This wall closes the front of a robot station's welded base and carries its connections. Positions are from the centre line (right positive) and the floor.

- The base is 740 mm wide. The wall spans from 9 to 185 mm high.
- Behind it are side walls flush with its ends, and two ribs whose outer faces are at ±219 mm.
- Filter fan at (-137, 92): 92 mm square opening, four M4 screws on a 102 mm square.
- Signal socket at (88, 90): opening 20 x 78 mm, two M4 screws 92 mm apart vertically.
- Mains inlet at (180, 100): opening 30 x 62 mm, two M4 screws 82 mm apart vertically.
- Isolator at (-20, 130), with an M22 x 1.5 stem.
- Levelling feet stand behind the wall at ±315 mm, under plates 72 mm up. A spanner must reach their nuts from the front.
- 300 a year.

Everything here is an opening in a flat plate, so one laser program cuts the wall from 7.94 mm S235. At that thickness the M4 screws get two diameters of thread and the isolator screws straight in, with no loose nuts behind. The threads are tapped after welding, clear of heat and spatter.

For the spanner, two notches 118 mm wide open at the bottom edge and end at 70 mm, just under the foot plates. They are centred at ±281 mm, not on the feet, which gives the spanner most of its swing toward the middle. Each notch starts at 222 mm, which leaves 3 mm of wall outside the rib's face at 219 mm, too little for a 5 mm fillet. Beside the notch the rib is therefore welded on its inner side only, and above the foot plate on both. Outside it, 30 mm of wall is left to join the side wall.

The notches' upper corners have a 6 mm radius and the panel openings 4 mm. A 30 x 8 mm slot sits above each notch.

CAD program (FreeCAD, mm):

```python
"""Front wall, laid flat: x to the right, y up from the floor, the front face at z = WALL_T."""

import FreeCAD as App
import Part
from FreeCAD import Vector

BASE_W = 740
SILL, DECK_Z = 9, 185
WALL_T = 7.94
NOTCH = dict(x=281, w=118, top=70, slot=(30, 8), slot_z=135)
FAN = dict(x=-137, z=92, w=116, cut=(92, 92), screws=102)
ISOLATOR = dict(x=-20, z=130, hole=22)
IO_SOCKET = dict(x=88, z=90, w=28, h=104, cut=(20, 78), screws=92)
MAINS_INLET = dict(x=180, z=100, w=42, h=96, cut=(30, 62), screws=82)

CUT_Z, CUT_H = -1, WALL_T + 2  # cutters stand 1 mm proud of both faces


def corners_of(w, l, x=0, y=0):
    return [(x + i * w / 2, y + j * l / 2) for i in (-1, 1) for j in (-1, 1)]


def bores(points, d):
    """Round holes through the wall."""
    return [Part.makeCylinder(d / 2, CUT_H, Vector(x, y, CUT_Z)) for x, y in points]


def upright_edges(shape):
    return [e for e in shape.Edges if e.BoundBox.ZLength > CUT_H / 2]


def channel(w, h, radius):
    """A section open at y = 0, with round corners at y = h."""
    section = Part.makeBox(w, h, CUT_H, Vector(-w / 2, 0, CUT_Z))
    return section.makeFillet(radius, [e for e in upright_edges(section) if e.CenterOfMass.y > h / 2])


def window(x, y, w, h, radius):
    """A rectangular opening with round corners, centred on x, y."""
    box = Part.makeBox(w, h, CUT_H, Vector(x - w / 2, y - h / 2, CUT_Z))
    return box.makeFillet(radius, upright_edges(box))


def slot(x, y, length, width):
    """A slot along x with round ends, centred on x, y."""
    r = width / 2
    s = length / 2 - r
    a = Vector(x - s, y - r, CUT_Z)
    b = Vector(x + s, y - r, CUT_Z)
    c = Vector(x + s, y + r, CUT_Z)
    d = Vector(x - s, y + r, CUT_Z)
    outline = Part.Wire([
        Part.LineSegment(a, b).toShape(),
        Part.Arc(b, Vector(x + s + r, y, CUT_Z), c).toShape(),
        Part.LineSegment(c, d).toShape(),
        Part.Arc(d, Vector(x - s - r, y, CUT_Z), a).toShape(),
    ])
    return Part.Face(outline).extrude(Vector(0, 0, CUT_H))


def end_wall():
    wall = Part.makeBox(BASE_W, DECK_Z - SILL, WALL_T, Vector(-BASE_W / 2, SILL, 0))
    notch = channel(NOTCH["w"], NOTCH["top"] - SILL, 6)
    return wall.cut([notch.translated(Vector(x, SILL, 0)) for x in (-NOTCH["x"], NOTCH["x"])])


def flange_holes(unit):
    return [(unit["x"], unit["z"] + side * unit["screws"] / 2) for side in (-1, 1)]


FAN_HOLES = corners_of(FAN["screws"], FAN["screws"], FAN["x"], FAN["z"])
FRONT_WALL_HOLES = FAN_HOLES + flange_holes(IO_SOCKET) + flange_holes(MAINS_INLET)

cutters = []
for unit in (FAN, IO_SOCKET, MAINS_INLET):
    cutters.append(window(unit["x"], unit["z"], *unit["cut"], 4))
for x in (-NOTCH["x"], NOTCH["x"]):
    cutters.append(slot(x, NOTCH["slot_z"], *NOTCH["slot"]))
cutters += bores(FRONT_WALL_HOLES, 4)
cutters += bores([(ISOLATOR["x"], ISOLATOR["z"])], ISOLATOR["hole"])

result = end_wall().cut(cutters)
Part.show(result)
```
